A humanoid robot for classrooms needs a front cover for its lower chest, light and able to take knocks. All positions are from the waist pivot: x sideways, y back, z up. The frame's front plate has its face at y = -45, is 6 mm thick and has 6.2 mm holes at (±72, 128) and (±58, 106) in x and z. A computer with its fan reaches forward to y = -74. A sensor, 24 mm wide and 72 mm tall with round ends, is centred at z = 170 and lies from y = -103.5 to -94; its lead leaves backward at z = 190. Above, a light strip and a vest meet the cover along a line with corners at (0, 238), (±58, 226), (±69, 176) and (±96, 138), rounded to radii of 150, 34, 60 and 50 mm. From there it runs toward (±140, 119) and meets the flanks at z = 129, where the vest laps over the cover's edge by more than 1 mm. The rear cover meets it at y = 0, and a fabric sleeve is bonded inside its lower edge. Build rate: 1,000 a year.

The cover is a deep double curve with fixings inside, which suits injection moulding. PC-ABS 2.4 mm thick takes the knocks, and paint gives the finish. The tool opens forward, so the upper edge is cut with draft along that line, and the side edges stop 0.25 mm short of the seam.

The sensor gets a pocket formed in the same shot. It is 24.2 mm wide at its floor, 0.1 mm clear on each side, and the floor is at y = -94 so that the sensor beds on it. Round the sensor's face the pocket flares to a funnel, which keeps the rim out of its view. The floor's back is at y = -91.6, more than 17 mm clear of the fan. An 8 mm hole at z = 190 passes the lead.

Four hollow posts run back to the frame plate. Each takes a bonded split stud that snaps through a 6.2 mm hole, so the cover pulls off once the vest is off, and no screw shows. The lower hem rises toward the back, over the sleeve.

The part in FreeCAD (millimetres):

```python
"""Chest shell."""

import math
import FreeCAD as App
import Part
from FreeCAD import Vector


def pair(*points):
    """The points, and their mirror images across the second axis."""
    return [*points, *[(-p[0], *p[1:]) for p in points[::-1] if p[0]]]


STUD_POST = 9
STUD_FLANGE, STUD_TAIL = 0.8, (5, 2.5)  # flange height, and tail diameter and length, of the bought snap stud that is bonded into a post
DRAFT = math.tan(math.radians(1))
RIB_DRAFT = 0.6 * DRAFT
PLATE = (39, 45)  # faces of the chest and back plates from the middle
CHEST_STUDS = pair((72, 128), (58, 106))
WALL = 2.4  # most covers
SEAM = 0.25  # a shell on studs stands back from its seam by this
TORSO_ROWS = [(14, 79, -61, 58, 2.5, 2.4, 0), (58, 101, -82, 70, 2.5, 2.5, 0), (98, 117, -98, 82, 2.5, 2.6, 0),
              (134, 125, -104, 88, 2.4, 2.7, 0), (166, 126, -106, 91, 2.4, 2.7, 0), (202, 120, -107, 92, 2.4, 2.9, 0),
              (238, 112, -105, 92, 2.4, 3.1, 0), (270, 104, -96, 89, 2.4, 3.1, 0), (298, 94, -74, 84, 2.3, 2.8, 0),
              (326, 78, -36, 78, 2.2, 2.4, 14), (352, 52, 8, 70, 2.1, 2.1, 40)]
CHEST_EDGE = [(140, 119), (96, 138, 50), (69, 176, 60), (58, 226, 34), (0, 238, 150)]  # (x, z) of the white chest's upper edge
HEM = [(-120, 19), (-14, 26, 150), (100, 78)]  # (y, z) of the white shells' lower edge
CHEST_EYE = 170


def outline(*corners):
    """A closed wire through corners (point, radius), rounded where there is a radius."""
    points = [c[0] for c in corners]
    spans = []
    for k, corner in enumerate(corners):
        here, radius = points[k], corner[1] if len(corner) > 1 else 0
        back, on = (points[k - 1] - here).normalize(), (points[(k + 1) % len(points)] - here).normalize()
        half = back.getAngle(on) / 2
        leg = radius / math.tan(half)
        crown = here + (back + on).normalize() * (radius / math.sin(half) - radius) if radius else None
        spans.append((here + back * leg, crown, here + on * leg))
    edges = []
    for k, (start, crown, end) in enumerate(spans):
        if (start - spans[k - 1][2]).Length > 1e-6:
            edges.append(Part.LineSegment(spans[k - 1][2], start).toShape())
        if crown is not None:
            edges.append(Part.Arc(start, crown, end).toShape())
    return Part.Wire(edges)


def smooth(rows, count=240):
    """Many rows on curves that pass through the given ones and never overshoot them."""
    steps = [math.hypot(b[0] - a[0], max(abs(v - u) for u, v in zip(a[1:4], b[1:4]))) for a, b in zip(rows, rows[1:])]
    rates = [[(v - u) / h for u, v in zip(a, b)] for a, b, h in zip(rows, rows[1:], steps)]
    bends = [[2 * p * q / (p + q) if p * q > 0 else 0 for p, q in zip(a, b)] for a, b in zip(rates, rates[1:])]
    slopes, dense = [rates[0], *bends, rates[-1]], []
    for i in range(count + 1):
        run, k = i * sum(steps) / count, 0
        while k < len(steps) - 1 and run > steps[k]:
            run, k = run - steps[k], k + 1
        t, h = run / steps[k], steps[k]
        dense.append([(1 + 2 * t) * (1 - t) ** 2 * a + t * (1 - t) ** 2 * h * p + t * t * (3 - 2 * t) * b + t * t * (t - 1) * h * q
                      for a, b, p, q in zip(rows[k], rows[k + 1], slopes[k], slopes[k + 1])])
    return dense


def ring_through(points):
    curve = Part.BSplineCurve()
    curve.interpolate(Points=points, PeriodicFlag=True, Parameters=[float(k) for k in range(len(points) + 1)])
    return Part.Wire([curve.toShape()])


def section(z, half, front, back, full_front, full_back, widest, count=28):
    points = []
    for k in range(count):
        angle = math.radians((k + count / 8) * 360 / count)
        c, s = math.cos(angle), math.sin(angle)
        full, depth = (full_back, back - widest) if s > 0 else (full_front, widest - front)
        reach = (abs(c) ** full + abs(s) ** full) ** (-1 / full)
        points.append(Vector(half * c * reach, widest + depth * s * reach, z))
    return ring_through(points)


def body(rows, wall=0.0, count=16):
    """The smooth solid through rows. With a wall: the room inside, which runs out past the ends."""
    dense = smooth(rows)
    wires = []
    for k in range(count + 1):
        row = list(dense[round(k * (len(dense) - 1) / count)])
        if wall:
            near = [(r, math.sqrt(wall ** 2 - (r[0] - row[0]) ** 2)) for r in dense if abs(r[0] - row[0]) < wall]
            row[1:4] = min(r[1] - w for r, w in near), max(r[2] + w for r, w in near), min(r[3] - w for r, w in near)
            if k == 0:
                row[0] -= 1
            elif k == count:
                row[0] += 1
        wires.append(section(*row))
    return Part.makeLoft(wires, True, False, False, 8)


FAR = 400  # well outside any piece


def posts(places, reach):
    """A cover's hollow posts, each with the seat of a snap stud."""
    bore, seat_top, outside, long = STUD_TAIL[0] / 2, STUD_FLANGE + STUD_TAIL[1], STUD_POST / 2 - 0.4, 70
    profile = [(bore, STUD_FLANGE), (outside, STUD_FLANGE), (outside + RIB_DRAFT * long, long), (bore - RIB_DRAFT * long, long), (bore, seat_top)]
    points = [Vector(r, -h, 0) for r, h in profile]
    post = Part.Face(Part.makePolygon(points + points[:1])).revolve(Vector(0, 0, 0), Vector(0, -1, 0), 360)
    return [post.translated(p).common(reach) for p in places]


def front_region(edge):
    """What lies under an edge (x, z) on the chest, drawn in toward the outside by the draft."""
    def shape(by, y):
        corners = [(x and x + by, z + 1.5 * by, *radius) for x, z, *radius in edge]
        return outline(*[(Vector(x, y, z), *radius) for x, z, *radius in pair((corners[0][0], 0), *corners)])

    return Part.makeLoft([shape(85 * DRAFT, 0), shape(-35 * DRAFT, -120)], True, True)


def hem():
    corners = [(Vector(-FAR, y, z), *radius) for y, z, *radius in (*HEM, (100, 0), (-120, 0))]
    return Part.Face(outline(*corners)).extrude(Vector(2 * FAR, 0, 0))


CHEST_POSTS = [Vector(x, -PLATE[1], z) for x, z in CHEST_STUDS]


def chest_slot(wide, y):
    r, low, high = wide / 2, CHEST_EYE - 24, CHEST_EYE + 24
    return Part.Wire([
        Part.Arc(Vector(-r, y, low), Vector(0, y, low - r), Vector(r, y, low)).toShape(),
        Part.LineSegment(Vector(r, y, low), Vector(r, y, high)).toShape(),
        Part.Arc(Vector(r, y, high), Vector(0, y, high + r), Vector(-r, y, high)).toShape(),
        Part.LineSegment(Vector(-r, y, high), Vector(-r, y, low)).toShape(),
    ])


def chest_recess(wall=0.0):
    """The sensor's seat, and the funnel before it."""
    floor = chest_slot(24.2 + 2 * wall, wall - 94)
    mouth = chest_slot(24.6 + 2 * wall, wall / 2 - 102)
    funnel = chest_slot(42 + 2 * wall, wall / 2 - 109)
    return Part.makeLoft([floor, mouth], True, True).fuse(Part.makeLoft([mouth, funnel], True, True))


within = body(TORSO_ROWS, WALL / 2)
torso_wall = body(TORSO_ROWS).cut(body(TORSO_ROWS, WALL))

part = torso_wall.common(front_region(CHEST_EDGE))
part = part.common(Part.makeBox(2 * FAR, FAR - SEAM, 2 * FAR, Vector(-FAR, -FAR, -FAR)))
part = part.cut(hem())
part = part.fuse(chest_recess(WALL).common(within))
part = part.cut(chest_recess())
part = part.cut(Part.makeCylinder(4, 4, Vector(0, -94, CHEST_EYE + 20), Vector(0, 1, 0)))
part = part.multiFuse(posts(CHEST_POSTS, within))

result = part.removeSplitter()
Part.show(result)
```
